Needed: 20 a year of the near half of an elbow's skin, on an arm that works beside people. Take the elbow's pitch axis as y and its crossing with the arm's middle plane as origin. The upper arm's roll axis runs parallel to z at x = −50.

- At z = −139 the upper arm's skin ends, 79 mm across round the roll axis; the elbow turns on it.
- The far half meets this part at y = 0.
- A fixed joint ring, 60 mm across, lies round the y axis up to y = 26.5. The screw heads on it reach y = 29.5.
- The forearm turns through 236° beside it, its nearest face, the core's, at y = 30.
- The core has 8 mm sockets with floors at y = −38, at (x, z) = (−64, −64) and (−51, −19). Tapping screws of 2.9 mm come through from the far side.
- A 6 mm hose and a 1.4 mm cable pass along z, near x = −52, y = 35.5 at z = −64, sliding both ways.

The elbow bends from one round joint to another that is offset by 50 mm, so its skin is a curved shell. A mould could draw it along y, but would need a slide for the closed eye, and 20 a year don't pay for one. Printed in PA12 with a 2 mm wall, it needs no tool.

It starts as a 79 mm round, 0.5 mm from the upper arm's end, and finishes as a rounded end about the pitch axis. The face beside the forearm is sunk to y = 29.5, which leaves 0.5 mm to the turning part. It stays flat to a radius of 80 mm and then rises 10 mm to meet the round skin. A 61.5 mm hole clears the joint's ring by 0.75 mm.

Two 7 mm bosses reach back past the parting plane into the core's sockets, with 2.3 mm pilots for the screws. No head shows on this side. The sunk face also makes room for a closed eye of 9 mm bore that leads the line; its centre is only 6 mm above the skin, and its edges are rounded.

The part in FreeCAD (millimetres):

```python
"""Elbow cover. z runs along the upper arm's roll axis (A3), from the level of the shoulder's pitch axis (A2).
The brief's origin, on the elbow's pitch axis (A4), lies here at (50, 0, 276)."""

import math
import FreeCAD as App
import Part
from FreeCAD import Vector

UPPER_ARM, ELBOW_OFFSET = 276, 50  # A2 to A4, along and across A3
A4_FACE = 30
WALL, SEAM = 2, 0.5  # printed shells; the gap on each side of a turning seam
FAR = 200  # beyond every shell
UPPER_R = 39.5
A3_SEAM = 137
ELBOW_ROWS = [
    (0, A3_SEAM + SEAM, 0, UPPER_R, -UPPER_R, 0, UPPER_R, 2, 2),
    (0, 148, 0, UPPER_R, -UPPER_R, 0, UPPER_R, 2, 2),
    (0, 178, 0, UPPER_R, -51, -6, UPPER_R, 3, 2.1),
    (0, 200, 0, UPPER_R, -59, -12, UPPER_R, 3.3, 2.3),
    (2, 224, 12, 40, -68, -18, 41, 3.4, 2.7),
    (10, 246, 28, 41, -75, -24, 44, 3.8, 3.4),
    (28, 262, 44, 41, -77, -28, 48, 5, 4.5),
    (ELBOW_OFFSET, UPPER_ARM, 56, 40, -77, -28, 50, 5.5, 6)]
PIN_D = 7
PILOT_D = 2.3
EYE_BORE = 9
EYE_D = 12.6
EYE_LONG = 6
EYE = Vector(-2, 35.5, 212)
GEAR_D = 60
SCREWS = [(-14, 212), (-1, 257)]  # (x, z)
SEAT = -38
PIN_TOP = 29.3  # within the wall's thickness over both screws
Y_AXIS = Vector(0, 1, 0)


def polar(r, angle):
    return r * math.cos(math.radians(angle)), r * math.sin(math.radians(angle))


def half_section(row, side):
    """One flank of a skin's section, from its far side to its near side."""
    x, z, heading, half, far, mid, near, n_far, n_near = row
    across = Vector(math.cos(math.radians(heading)), 0, -math.sin(math.radians(heading))) * side
    points = []
    for k in range(17):
        c, s = polar(1, -90 + 180 * k / 16)
        n, deep = (n_far, mid - far) if s < 0 else (n_near, near - mid)
        full = (abs(c) ** n + abs(s) ** n) ** (-1 / n)
        points.append(Vector(x, mid + deep * full * s, z) + across * (half * full * c))
    way = across * (half * math.pi / 16)

    # Poles of the cubic spline through the points, with the slopes way and -way at its ends
    poles = [points[0], points[0] + way * (1 / 3), *points[1:-1], points[-1] + way * (1 / 3), points[-1]]
    for _ in range(40):
        for k in range(1, 16):
            a = 1 / 4 if k == 1 else 1 / 6
            b = 1 / 4 if k == 15 else 1 / 6
            poles[k + 1] = (points[k] - poles[k] * a - poles[k + 2] * b) * (1 / (1 - a - b))
    curve = Part.BSplineCurve()
    curve.buildFromPolesMultsKnots(poles, [4] + [1] * 15 + [4], [float(k) for k in range(17)], False, 3)
    return curve.toShape()


def even(rows, count=26):
    """Rows at even steps, on curves that pass through the given ones and never overshoot them."""
    steps = [math.hypot(math.dist(a[:2], b[:2]), max(abs(b[i] - a[i]) for i in (3, 4, 6)) / 2) for a, b in zip(rows, rows[1:])]
    rates = [[(v - u) / h for u, v in zip(a, b)] for a, b, h in zip(rows, rows[1:], steps)]
    slopes = [rates[0], *([2 * p * q / (p + q) if p * q > 0 else 0 for p, q in zip(a, b)] for a, b in zip(rates, rates[1:])), rates[-1]]
    out = []
    for i in range(count):
        s, k = i * sum(steps) / (count - 1), 0
        while k < len(steps) - 1 and s > steps[k]:
            s, k = s - steps[k], k + 1
        t, h = s / steps[k], steps[k]
        out.append([(1 + 2 * t) * (1 - t) ** 2 * a + t * (1 - t) ** 2 * h * p + t * t * (3 - 2 * t) * b + t * t * (t - 1) * h * q
                    for a, b, p, q in zip(rows[k], rows[k + 1], slopes[k], slopes[k + 1])])
    return out


def sculpt(rows, wall=0):
    """A smooth solid through the rows, or the room inside its wall. The last row is turned round y to close that end."""
    outer, laid = even(rows), []
    for k, row in enumerate(outer):
        a, b = outer[max(k - 1, 0)], outer[min(k + 1, len(outer) - 1)]
        thick = [wall * min(math.hypot(1, (b[i] - a[i]) / math.dist(a[:2], b[:2])), 2.6) for i in (3, 4, 6)]
        laid.append([*row[:3], row[3] - thick[0], row[4] + thick[1], row[5], row[6] - thick[2], *row[7:]])
    sections = [Part.Wire([half_section(row, 1), half_section(row, -1)]) for row in laid]
    loft = Part.makeLoft(sections, True, False, False, 8)
    pivot = Vector(laid[-1][0], 0, laid[-1][1])
    lid = min([f for f in loft.Faces if isinstance(f.Surface, Part.Plane)],
              key=lambda f: (f.CenterOfMass - pivot).Length)
    dome = half_section(laid[-1], -1).revolve(pivot, Y_AXIS, 180)
    skin = Part.Compound([f for f in loft.Faces if not f.isSame(lid)] + dome.Faces)
    skin.sewShape()
    return Part.makeSolid(skin.Shells[0])


def scoop(x, z, face, flat, reach, rise, wall):
    """What the next link's side cover sweeps, round the pitch axis at x, z."""
    low = face - SEAM - wall
    # The flank's arc leaves the flat at a tangent
    radius = ((reach - flat) ** 2 + rise ** 2) / (2 * rise)
    half = math.atan2(rise, reach - flat)
    flank = Part.Arc(Vector(x + flat, low, z),
                     Vector(x + flat + radius * math.sin(half), low + radius * (1 - math.cos(half)), z),
                     Vector(x + reach, low + rise, z)).toShape()
    rest = Part.makePolygon([Vector(x + r, y, z) for r, y in (
        (reach, low + rise), (reach, low + 40), (0, low + 40), (0, low), (flat, low))])
    return Part.Face(Part.Wire([flank, *rest.Edges])).revolve(Vector(x, 0, z), Y_AXIS, 360)


def elbow_skin(wall=0):
    return sculpt(ELBOW_ROWS, wall).cut(scoop(ELBOW_OFFSET, UPPER_ARM, A4_FACE, 80, 118, 12, wall))


def posts(points, d, y0, y1):
    return [Part.makeCylinder(d / 2, y1 - y0, Vector(x, y0, z), Y_AXIS) for x, z in points]


def hose_eye():
    """Closed, with round edges: the line slides through it either way as the joints turn, and can't pull out."""
    bore, outside, half = EYE_BORE / 2, EYE_D / 2, EYE_LONG / 2

    # The foot runs from the ring into the shell's wall
    r = outside - 0.3
    x, y = polar(r, math.degrees(math.atan2(-7, 4.5) + math.acos(r / math.hypot(7, 4.5))))
    z = 1 - half
    arc = Part.Arc(Vector(x, y, z), Vector(0, r, z), Vector(-x, y, z)).toShape()
    sides = Part.makePolygon([Vector(-x, y, z), Vector(-4.5, -7, z), Vector(4.5, -7, z), Vector(x, y, z)])
    foot = Part.Face(Part.Wire([arc, *sides.Edges])).extrude(Vector(0, 0, 2 * (half - 1)))
    foot = foot.cut(Part.makeCylinder((EYE_BORE + 1) / 2, EYE_LONG, Vector(0, 0, -half)))

    ring = Part.makeCylinder(outside, EYE_LONG, Vector(0, 0, -half))
    ring = ring.cut(Part.makeCylinder(bore, EYE_LONG, Vector(0, 0, -half)))
    ring = ring.makeFillet(0.8, [e for e in ring.Edges if isinstance(e.Curve, Part.Circle)])
    return foot.fuse(ring).translated(EYE)


# The near half of the shell
cover = elbow_skin().cut(elbow_skin(WALL))
cover = cover.cut(Part.makeBox(2 * FAR, FAR, 4 * FAR, Vector(-FAR, -FAR, -2 * FAR)))

# The near half's bosses, down to the core's face, and the hose's eye
cover = cover.fuse(posts(SCREWS, PIN_D, SEAT, PIN_TOP) + [hose_eye()])

# Pilot holes, and room for the elbow's gear
gear_room = Part.makeCylinder((GEAR_D + 1.5) / 2, 5, Vector(ELBOW_OFFSET, A4_FACE - 5, UPPER_ARM), Y_AXIS)
cover = cover.cut(posts(SCREWS, PILOT_D, SEAT, SEAT + 12) + [gear_room])

result = cover
Part.show(result)
```
